This sleeve keeps a breaker's live coil off the moving plunger inside it, and guides that plunger. Measure along the axis from the shoulder of the fixed core.

1. Core: 6.3 mm in diameter at 0, 6.2 at 6.4, ending at 6.8. The sleeve must hold on it.
2. Plunger: 5.7 mm in diameter and 9.6 long. At rest it lies from 9.7 to 19.3, pushed away from the core by a 0.7 N spring, and the sleeve must stop it there. It moves 2.9 mm toward the core.
3. Coil: bore 8.3 mm. Yoke: an 8.1 mm hole from 18.0 to 19.2.
4. The sleeve goes in last, from the far end, through yoke and coil. A rib of the case then closes the way at 20.4.
5. The coil gets hot in an overload, so the material must not feed a flame.
6. Yearly need: 400,000.

The sleeve has to stop the plunger at 19.3, so it is a cup: its closed end is 1 mm thick and serves as the stop. At 20.3 mm long it ends 0.1 short of the case's rib, which keeps it in.

It is injection moulded in flame-retardant PBT-GF30 on a single core pin, and a bore that deep needs draft. The bore starts at 6.28 mm, a light press on the core, and narrows to 5.93 at the closed end. The plunger still has 0.23 mm of play at that tightest place.

The outside tapers the same way, from 8.0 to 7.6 mm, so the wall stays near 0.85 mm all along. The 8.0 mm rim passes the yoke's hole with 0.1 to spare, and a 0.25 mm chamfer on it finds the way through yoke and coil.

CAD program (CadQuery, mm):

```python
"""Bobbin."""

import math

import cadquery as cq

LEAST_DRAFT = 0.52
BOBBIN_D = 8
BOBBIN_L = 20.3
CORE_D = 6.3
BOBBIN_EDGE = 0.25


def prism(r, height, lean):
    """The disc extruded up from z = 0, narrowing toward the top by the draft."""
    top_r = r - height * math.tan(math.radians(lean))
    return cq.Workplane(obj=cq.Solid.makeCone(r, top_r, height))


def bobbin_bore():
    return prism(CORE_D / 2 - 0.01, BOBBIN_L - 1, LEAST_DRAFT)


bobbin = (
    prism(BOBBIN_D / 2, BOBBIN_L, LEAST_DRAFT)
    .faces("<Z")
    .edges()
    .chamfer(BOBBIN_EDGE)  # leads it through the coil
    .cut(bobbin_bore())
)

result = bobbin
```
